Under the spindle of a turbomolecular pump, a 41 mm bore in the aluminium base opens into an electronics bay, and it has to be closed against the atmosphere yet open again for bearing changes. Heights count upward from the base's face round that bore, which has four M3 threaded holes on a 50 mm circle: the shaft ends at 0, its 22 mm nut spins from 0.5 mm up at 48,000 rpm, and a rubber damping ring, 35 mm bore by 2 mm cord, needs a fixed seat at 6 mm. Beside the bore, a feedthrough's flange begins 30.5 mm from the axis; there is vacuum above and room air below, and 1,500 covers a year are wanted.

Two jobs fall to this cover: it seals the vacuum and supports the lowest damping ring.

- **Spigot:** 40.96 mm across, it rises 6 mm into the bore, so its end face is the seat for the damping ring.
- **Seal:** a groove round the spigot leaves 1.5 mm for a 2 mm O-ring, a squeeze of one quarter. As the ring seals on the bore, its squeeze does not depend on how tight the screws are.
- **Pocket:** 24 mm across and 1 mm below the flange face, it clears the nut by 1 mm a side and the shaft's end by 1 mm.
- **Floor:** 3 mm thick. Air pressure bends it to only 1.24 × 0.1 × (12 / 3)² = 2 MPa.
- **Flange:** 58 mm across and 4 mm thick, it passes the feedthrough by 1.5 mm. Air pushes the cover inward with 0.1 × π × 20.5² = 132 N, which helps the four M3 screws against the damping ring.

It is turned from 6061-T6, which expands with the base, and then drilled.

The part in CadQuery (millimetres):

```python
"""Lower cover."""

import cadquery as cq

PLAY = 0.02
LEAD = 0.5  # lead-in chamfers
GLAND_DEPTH = 1.5
GLAND_W = 2.7
MOUNT_R, MOUNT_PCR = 20.5, 25  # radii of the base's bore and of the screw circle round it
NUT_R = 11
SPIGOT_H = 6
COLUMN_R = 29
COVER_T = 4

NUT_ROOM_R = NUT_R + 1
SPIGOT_SEAL_Z, NUT_ROOM_Z = 3, -1
COVER_SPIGOT = [(MOUNT_R - PLAY - LEAD, SPIGOT_H), (MOUNT_R - PLAY, SPIGOT_H - LEAD), (MOUNT_R - PLAY, 0), (COLUMN_R, 0), (COLUMN_R, -COVER_T)]

cover = (
    cq.Workplane("XZ")
    .polyline([(0, -COVER_T), *COVER_SPIGOT[::-1], (NUT_ROOM_R, SPIGOT_H), (NUT_ROOM_R, NUT_ROOM_Z), (0, NUT_ROOM_Z)])
    .close()
    .revolve(360, (0, 0, 0), (0, 1, 0))
)

gland = (
    cq.Workplane("XY", origin=(0, 0, SPIGOT_SEAL_Z - GLAND_W / 2))
    .circle(MOUNT_R)
    .circle(MOUNT_R - GLAND_DEPTH)
    .extrude(GLAND_W)
)

holes = (
    cq.Workplane("XY")
    .polarArray(MOUNT_PCR, 45, 360, 4)
    .circle(3.4 / 2)
    .extrude(-COVER_T)
)

result = cover.cut(gland).cut(holes)
```
